The robot needs a stiff, light foot between its rubber sole and the ankle. All sizes count from the ankle's centre, y back and z up.

The sole is glued on below, at z −54. The ankle's clevis stands on top at z −36; it is 24 mm wide, from y −31 to +50, with M5 threads at x ±6, y −25 and +42. A thin shoe cover rests on the rim. Its four bosses, 9 mm across, reach down inside to z −51.8 at x ±26, y −110 and x ±33, y +44, and take M3 screws from below. No screw may stand out underneath.

When the robot rises on its toes, the whole 460 N acts at the front tip; a bad landing can triple that for a moment. The toe's tip must lie at least 150 mm ahead, for balance. Keep the foot under 110 mm wide and 260 long. 200 a year.

A foot standing on its toe is a cantilever, so I want depth and little mass: an 18 mm plate of 7075, pocketed from above to a 2.2 mm floor. It is 96 mm wide at the toe and 230 long, with its tip at y −153.

Under the clevis a 25 mm spine stays, itself pocketed between the screws. Ahead of it a 4 mm middle rib and the rims, about 3 mm thick at y −49 and 2.2 at their thinnest, near y −101, carry on to the toe. The worst section lies at the rear of the front pockets, at y −49: 460 N × 104 mm = 48 N m gives about 60 MPa, and 180 in a bad landing, well below yield.

The floor is just thick enough to sink an M3 head, and the shoe's bosses stand on it. The M5 heads sit in counterbores 7 mm deep, which leaves 11 mm under them. Pocket corners are 6.5 mm or more, for a stout cutter.

The model, in CadQuery:

```python
"""Foot plate."""

import math
import cadquery as cq

ANKLE_Z = 60
CLEAR = {2: 2.2, 2.5: 2.9, 3: 3.4, 4: 4.5, 5: 5.5, 6: 6.6, 8: 9}
COUNTERBORE = {3: 6.5, 4: 8, 5: 9.5, 6: 11}
SOLE_T, FOOT_TOP, FOOT_FLOOR = 6, -36, 2.2
FOOT_OUTLINE = [(0, -105, 48), (20, 55, 22), (-20, 55, 22)]
SHOE_SCREWS = [(-26, -110), (26, -110), (-33, 44), (33, 44)]
CLEVIS_SCREWS = [(x, y) for x in (-6, 6) for y in (-25, 42)]


def polar(radius, degrees, centre=(0, 0)):
    angle = math.radians(degrees)
    return centre[0] + radius * math.cos(angle), centre[1] + radius * math.sin(angle)


def lobed(workplane, circles):
    """A profile whose straight sides run anticlockwise from circle to circle (x, y, radius)."""
    touch = []
    for (ax, ay, ar), (bx, by, br) in zip(circles, circles[1:] + circles[:1]):
        normal = math.degrees(math.atan2(by - ay, bx - ax) - math.acos((ar - br) / math.hypot(bx - ax, by - ay)))
        touch.append((normal, polar(ar, normal, (ax, ay)), polar(br, normal, (bx, by))))
    profile = workplane.moveTo(*touch[-1][2])
    for (x, y, r), (came, _, _), (goes, end, onward) in zip(circles, touch[-1:] + touch, touch):
        turn = (goes - came) % 360
        profile = profile.threePointArc(polar(r, came + turn / 2, (x, y)), end).lineTo(*onward)
    return profile.close()


def pocket(corners, start, end):
    """A prism from start to end in z through (x, y, corner radius)."""
    body = cq.Workplane("XY", origin=(0, 0, start)).polyline([c[:2] for c in corners]).close().extrude(end - start)
    for x, y, radius in corners:
        corner = cq.selectors.NearestToPointSelector((x, y, (start + end) / 2))
        body = body.edges("|Z").edges(corner).fillet(radius)
    return body


def oblong(a0, a1, b0, b1, radius):
    return [(a0, b0, radius), (a1, b0, radius), (a1, b1, radius), (a0, b1, radius)]


under = -ANKLE_Z + SOLE_T
floor = under + FOOT_FLOOR
plate = lobed(cq.Workplane("XY", origin=(0, 0, under)), FOOT_OUTLINE).extrude(FOOT_TOP - under)

# pockets beside the spine
for corners in (
    [(2, -151, 6.5), (35, -138, 30), (46, -107, 30), (43, -49, 6.5), (2, -49, 6.5)],
    [(12.5, -46, 6.5), (43, -46, 6.5), (38.5, 74.5, 19), (12.5, 74.5, 6.5)],
):
    side = pocket(corners, floor, FOOT_TOP)
    plate = plate.cut(side).cut(side.mirror("YZ"))
for start, end in ((-17, 34), (52, 74.5)):
    plate = plate.cut(pocket(oblong(-9.5, 9.5, start, end, 6.5), floor, FOOT_TOP))

# screw holes, from the underside
sole = cq.Workplane(cq.Plane(origin=(0, 0, under), xDir=(-1, 0, 0), normal=(0, 0, -1)))
plate = (
    plate.copyWorkplane(sole)
    .pushPoints(SHOE_SCREWS)
    .cskHole(CLEAR[3], 2 * (1.12 * 3 + 0.03), 90, depth=FOOT_FLOOR)
)
plate = (
    plate.copyWorkplane(sole)
    .pushPoints(CLEVIS_SCREWS)
    .cboreHole(CLEAR[5], COUNTERBORE[5], 7)
)

result = plate
```
